Background: the output bearing of a small robot gear has one row of crossed rollers in an outer ring split in two. This is the half next to the housing. Heights are from the housing's end face, positive toward the load.

- Housing: 85 mm across, bore 68 H6, free to 17.5 mm below its face; an O-ring 68 × 1.5 in a step 72 mm across; sixteen M3 threads on 79 mm from 0°.
- Rollers: 5 × 4.8 mm on a 62 mm circle, centred at 4.5 mm, axes alternating at 45° to the bearing axis.
- Inner ring: 61 mm across, turning.
- Other half: seam at 7 mm, 85 mm across, with a spigot of 70.99 mm reaching 2.3 mm down and an O-ring 71 × 1 round it.
- Four M3 × 12 screws at 11.25° and every 90° on 79 mm come 5 mm in and hold the halves together before mounting.
- Tilting moment 156 Nm; 600 a year.

The raceway has to be hard and the threads soft, so I turn, drill and tap this half from 100Cr6 tube, induction harden only the raceway, and grind afterwards.

The raceway is a 45° cone, opening from the 63 mm bore to 68.67 mm. That gives the rollers a 4 mm line of contact, and 1 mm of air to the inner ring. Raceway, the 71 mm register and the 67.99 mm spigot are ground true to each other, because any error between them tilts or shifts the output.

The register's floor lies 2.7 mm below the seam, 0.4 mm clear of the other half's spigot. The halves therefore close on the flat seam outside and nowhere else. A step of 73.7 × 0.75 mm squeezes the 1 mm O-ring by a quarter.

Sixteen 3.4 mm holes let the long screws through to the housing. Four M3 threads between them take the short screws.

The model, in FreeCAD:

```python
"""Lower race. z = 0 is the spigot's end, 3.5 below the housing's end face; up is toward the load."""

from math import cos, radians, sin, sqrt
import FreeCAD as App
import Part
from FreeCAD import Vector

EDGE = 0.3  # broken edges
LEAD = 0.5  # radius at the spigot's foot
CLOSE_FIT = 0.01  # off a spigot that stands in an H6 bore
CLEAR = {3: 3.4, 5: 5.5, 6: 6.6}
MOUTH = {3: 3.4, 5: 5.4, 6: 6.6, 8: 8.7}  # countersink at a thread's mouth
BARREL_D = 85
HOUSING_BORE = 68
ROLLER_PCD = 62
ROLLER_D = 5
VEE = ROLLER_D / sqrt(2)  # from a roller's centre to the root of its raceway
RACE_H = 7
RACE_BORE, RACE_SPIGOT_H = 63, 3.5
RACE_PCD, RACE_SCREWS, PAIRING_SCREWS = 79, 16, 4
REGISTER_D = 71
REGISTER_H = 2.5
ROOT_GAP = 0.4  # between the halves at the outer raceway's root; they close, dry, on the seam outside the spigot
RACE_SEAL_D, RACE_SEAL_H = 73.7, 0.75  # seat of the 71 x 1 O-ring


def polar(d, angle):
    return d / 2 * cos(radians(angle)), d / 2 * sin(radians(angle))


def spaced(count, start=0):
    return [start + 360 * k / count for k in range(count)]


def on_circle(d, angles):
    return [polar(d, angle) for angle in angles]


RACE_HOLES = on_circle(RACE_PCD, spaced(RACE_SCREWS))
PAIRING_HOLES = on_circle(RACE_PCD, spaced(PAIRING_SCREWS, 180 / RACE_SCREWS))

OUTER_VEE = VEE - (RACE_BORE - ROLLER_PCD) / 2  # half the width of the raceway's mouth
OUTER_ROOT_D = ROLLER_PCD + 2 * VEE - ROOT_GAP  # where each half's cone ends
LOWER_RACE_H = RACE_SPIGOT_H + RACE_H
REGISTER_FLOOR = LOWER_RACE_H - REGISTER_H - ROOT_GAP / 2
SPIGOT_R = (HOUSING_BORE - CLOSE_FIT) / 2

# half section about Z as (radius, z), from the spigot's foot outward and round to the spigot
LOWER_RACE_SECTION = [
    (SPIGOT_R + LEAD, RACE_SPIGOT_H),
    (BARREL_D / 2 - EDGE, RACE_SPIGOT_H), (BARREL_D / 2, RACE_SPIGOT_H + EDGE),
    (BARREL_D / 2, LOWER_RACE_H - EDGE), (BARREL_D / 2 - EDGE, LOWER_RACE_H),
    (RACE_SEAL_D / 2, LOWER_RACE_H), (RACE_SEAL_D / 2, LOWER_RACE_H - RACE_SEAL_H),
    (REGISTER_D / 2, LOWER_RACE_H - RACE_SEAL_H), (REGISTER_D / 2, REGISTER_FLOOR),
    (OUTER_ROOT_D / 2, REGISTER_FLOOR), (RACE_BORE / 2, LOWER_RACE_H - REGISTER_H - OUTER_VEE),
    (RACE_BORE / 2, EDGE), (RACE_BORE / 2 + EDGE, 0),
    (SPIGOT_R - EDGE, 0), (SPIGOT_R, EDGE),
    (SPIGOT_R, RACE_SPIGOT_H - LEAD)]

points = [Vector(r, 0, z) for r, z in LOWER_RACE_SECTION]
middle = Vector(SPIGOT_R + LEAD * (1 - sqrt(0.5)), 0, RACE_SPIGOT_H - LEAD * (1 - sqrt(0.5)))
foot = Part.Arc(points[-1], middle, points[0]).toShape()
section = Part.Face(Part.Wire(Part.makePolygon(points).Edges + [foot]))
race = section.revolve(Vector(0, 0, 0), Vector(0, 0, 1), 360)

holes = [Part.makeCylinder(CLEAR[3] / 2, LOWER_RACE_H + 1, Vector(x, y, 0)) for x, y in RACE_HOLES]
sink = (MOUTH[3] - 3) / 2  # depth of a 90 degree countersink
for x, y in PAIRING_HOLES:
    holes.append(Part.makeCylinder(3 / 2, LOWER_RACE_H - sink, Vector(x, y, 0)))
    holes.append(Part.makeCone(3 / 2, MOUTH[3] / 2, sink, Vector(x, y, LOWER_RACE_H - sink)))

result = race.cut(holes)
Part.show(result)
```
